- Job: main chamber of a right-angle vacuum valve, with the seat that a poppet closes on.
- Datum: crossing of the upright axis and the side port's axis.
- Below: a 304 flange with a 38.25 mm socket, its shoulder at −56.5 mm, bore 34.8 mm.
- Seat plane at −22 mm. The poppet is 47.5 mm across; its O-ring runs on a 39.6 mm circle and presses with up to 465 N.
- Above: a 304 flange rests on the shell at +24 mm, with a 60.9 mm spigot 1.5 mm long.
- Side: a tube of 34.8 mm bore, its end shaped to a 32.5 mm radius about the upright axis, is welded on.
- The gas path round the poppet must not be narrower than the port bore.
- High vacuum inside, air outside, bakes at 150 °C.
- 1,500 a year; vacuum welding time is scarce.

Scarce welding time argues for one piece, so tube, cone, seat and chamber are turned together from 304 hollow bar. No seam then lies beside the seat.

The chamber is 65 mm outside to fit the side tube's saddle, and 61 mm inside. That leaves 1,150 mm² round the poppet, against 951 mm² in the port. Under 1 bar the 2 mm wall carries only 0.1 × 32.5 / 2 = 1.6 MPa.

The flat seat reaches out to 50 mm, so the whole poppet face can land on it. The bore's edge has a 0.3 mm chamfer. Beyond the flat, the floor slopes up to the chamber wall.

The side opening is milled at 34.8 mm. Its lowest edge is 4.6 mm above the seat, which keeps the weld away from it. The seat is skimmed after welding to remove distortion. The lower end is 38.1 mm outside, a slip fit in the flange socket.

The part in build123d (millimetres):

```python
"""Shell. Shell, cone, seat and bottom tube are one turning; the cone starts at z = 0, and the axes cross at z = 32.5."""

from build123d import *

KF_LAND = 4.5
TUBE_D = 38.1
PORT_D = 34.8
REACH = 61  # from the crossing of the axes to each flange face: 2.40 inch, as on KF40 elbows of inch tube
CAP_FLOOR = 1
EDGE = 0.3  # broken edges
SHELL_D, SHELL_H, TUBE_H, CONE_H = 65, 43.5, 24, 13
SHELL_BORE, SLOPE_TOP, SEAT_D, SEAT_H = 61, 14, 50, 10.5  # the seat is sunk into the cone, away from the side port's weld
PORT_Z = CAP_FLOOR + REACH
TUBE_Z = CAP_FLOOR + KF_LAND
CONE_Z = TUBE_Z + TUBE_H


def half_section(*corners):
    """The half section of a round piece, from corners given as (diameter, z)."""
    with BuildSketch(Plane.XZ) as sketch:
        with BuildLine():
            Polyline([(d / 2, z) for d, z in corners], close=True)
        make_face()
    return sketch.sketch


def rims(part, d):
    """The round edges of one diameter, lowest first."""
    return part.edges().filter_by(GeomType.CIRCLE).filter_by(lambda e: abs(2 * e.radius - d) < 0.001).sort_by(Axis.Z)


top = CONE_H + SHELL_H
with BuildPart() as shell:
    revolve(half_section((PORT_D, -TUBE_H), (TUBE_D, -TUBE_H), (TUBE_D, 0), (SHELL_D, CONE_H), (SHELL_D, top),
                         (SHELL_BORE, top), (SHELL_BORE, SLOPE_TOP), (SEAT_D, SEAT_H), (PORT_D, SEAT_H)), Axis.Z)
    chamfer(rims(shell, PORT_D)[-1], EDGE)
    with BuildSketch(Plane.XZ):
        with Locations((0, PORT_Z - CONE_Z)):
            Circle(PORT_D / 2)
    extrude(amount=SHELL_D, mode=Mode.SUBTRACT)

result = shell.part
```
